At night the angler finds the boat by a light bar across its bow. This part covers the LEDs and completes the shape of the deck.

Datum: centre line at the boat's foremost edge; x to the side, y aft. The foredeck's front edge lies at y = 19, 30 mm above the bow's lower edge.
- Three kinds of facet meet here: the foredeck, rising aft at 15.7°; the bow face, leaning back 32°; and corner facets at 45° in plan, leaning back 33°. The lens must lie flush with all of them.
- It sits in a rebate whose floor is parallel to the foredeck and 11.4 mm below it. The upright back wall runs straight across at y = 30 out to x = ±73, then back to x = ±110, y = 77.5. The ends pass through (±119, 71) and (±123, 54).
- White LEDs, on boards 7.5 mm high, stand on the back wall. They should look like one bar.
- Splashes, sunlight, knocks against the bank.
- 6,000 a year.

Separate LEDs blend into a bar only behind a diffuser, and the bow is what hits the bank. Opal polycarbonate does both jobs, and injection moulding gives the facets in one piece. It must be a UV-stabilised grade, since the plain one yellows and turns brittle in sunlight.

The outside simply continues the deck's planes: foredeck, bow face and the two corner facets. No edge stands proud to catch weed or a knock. The skin is 2 mm thick. Inside, the same planes are set in by that much, so the wall is even and the light does not show dark patches; only the swept ends are thicker.

The lens is open toward the floor and the back wall of the rebate. That leaves the whole depth to the LED boards, and the lens slips over them once they are bonded in place. It needs no screws: its front and ends stand on the rebate's floor and are bonded there, which also seals them. Its rear edge hangs 9.4 mm above the floor, so the adhesive must also fill the gap along the back wall, or splashes run in.

The gap round the outline is 0.5 mm, so that the lens drops in without trimming. The lens is 243 mm long; at a usual moulding tolerance of 0.2%, lens and rebate may each be out by 0.5 mm. Together that is 1 mm, which the gaps at the two ends just take up; gaps of 0.1 mm would fall 0.8 mm short. The ends of the hollow are set in from the gap, so it doesn't thin their walls, and an elastic adhesive fills it.

The model, in CadQuery:

```python
"""Bow lens, in the boat's own coordinates: the brief's datum lies at y = -260, and the bow face's lower edge at z = 160."""

import math
import cadquery as cq

DRAFT = math.tan(math.radians(1))
FAR = 700  # reaches past the whole boat
SEAM_Z, KNUCKLE_Z, SEAT_Z = 150, 160, 232
RIM = [(88, -260), (132, -216), (165, -94), (154, 256)]
BOW_TOP_Y, BOW_TOP_Z, CREASE_Y = -241, 190, -92
SHOULDER = [(79, BOW_TOP_Y, BOW_TOP_Z), (122, -184, 205), (142, -71, 200), (133, 243.5, 188)]
BRIDGE_FOOT = [(98, CREASE_Y), (115, -74), (115, -4)]
LENS_T, LENS_GAP, LAMP_DEPTH = 2, 0.5, 11.4  # the gap takes up the moulding tolerance of lens and rebate, and is filled with elastic adhesive
BOW_LAMP = [(140, -275), (123, -206), (119, -189), (110, -182.5), (73, -230)]


def both(half):
    """The closed outline, anticlockwise, of which this is the port half."""
    return [*half, *[(-x, y) for x, y in reversed(half)]]


def inset(points, by):
    """An anticlockwise outline drawn in, level, by that much."""
    out = []
    for a, b, c in zip(points[-1:] + points[:-1], points, points[1:] + points[:1]):
        m, n = (cq.Vector(p[1] - q[1], q[0] - p[0], 0).normalized() for p, q in ((a, b), (b, c)))
        move = (m + n) * (by / (1 + m.dot(n)))
        out.append((b[0] + move.x, b[1] + move.y))
    return out


def level(points, z):
    return [(p[0], p[1], z) for p in points]


def ruled(*rings):
    return cq.Solid.makeLoft([cq.Wire.makePolygon(ring, close=True) for ring in rings], True)


def prism(points, root, end, draft=DRAFT):
    """Has this outline at its free end, and grows toward its root by the draft."""
    return ruled(level(inset(points, -draft * abs(end - root)), root), level(points, end))


def facet(a, b, c, inside=(0, 0, KNUCKLE_Z)):
    """The plane through three corners, facing away from the inside."""
    a = cq.Vector(a)
    normal = (cq.Vector(b) - a).cross(cq.Vector(c) - a)
    return cq.Plane(a, normal=normal if normal.dot(a - cq.Vector(inside)) > 0 else normal * -1)


def across(a, b, inside=(0, 0, KNUCKLE_Z)):
    """The facet that runs straight across the boat through two corners."""
    return facet(a, b, (a[0] + 1, a[1], a[2]), inside)


def faceted(planes, wall=0):
    """All that lies behind these planes and their mirror images, less a wall."""
    solid = cq.Workplane("XY").box(FAR, FAR, FAR, centered=(True, True, False)).translate((0, 0, -FAR / 3))
    for plane in planes:
        o, n = plane.origin - plane.zDir * wall, plane.zDir
        for side in (1, -1) if abs(n.x) > 1e-6 else (1,):
            face = cq.Plane((side * o.x, o.y, o.z), normal=(side * n.x, n.y, n.z))
            solid = solid.intersect(cq.Workplane(face).rect(4 * FAR, 4 * FAR).extrude(-4 * FAR))
    return solid


KNUCKLE = level(inset(both(RIM), DRAFT * (KNUCKLE_Z - SEAM_Z)), KNUCKLE_Z)
FOOT = level(BRIDGE_FOOT, SEAT_Z)
FOREDECK = across(SHOULDER[0], FOOT[0])
BOW_FACE = across(KNUCKLE[0], SHOULDER[0])
CHEEK = facet(KNUCKLE[0], KNUCKLE[1], SHOULDER[1])
BOW_FACETS = [BOW_FACE, CHEEK, FOREDECK]


def bow_lens_body(wall=0):
    """Open toward the rebate's floor and back wall; with a wall, its hollow."""
    body = faceted(BOW_FACETS, wall)
    if wall:
        end = facet(*level(BOW_LAMP[2:4], SEAM_Z + 30), (BOW_LAMP[3][0], BOW_LAMP[3][1] - 1.2, SEAT_Z), (0, -FAR / 2, SEAM_Z))
        side = cq.Plane((*BOW_LAMP[2], SEAT_Z), normal=(1, 0.24, 2 * DRAFT))
        return body.intersect(faceted([side, end], wall + 0.9 + LENS_GAP))
    above_lamp_floor = cq.Workplane(FOREDECK).workplane(offset=-LAMP_DEPTH).rect(4 * FAR, 4 * FAR).extrude(4 * FAR)
    return (
        body
        .intersect(cq.Workplane(obj=prism(inset(both(BOW_LAMP), LENS_GAP), SEAT_Z, KNUCKLE_Z)))
        .intersect(above_lamp_floor)
    )


result = bow_lens_body().cut(bow_lens_body(LENS_T))
```
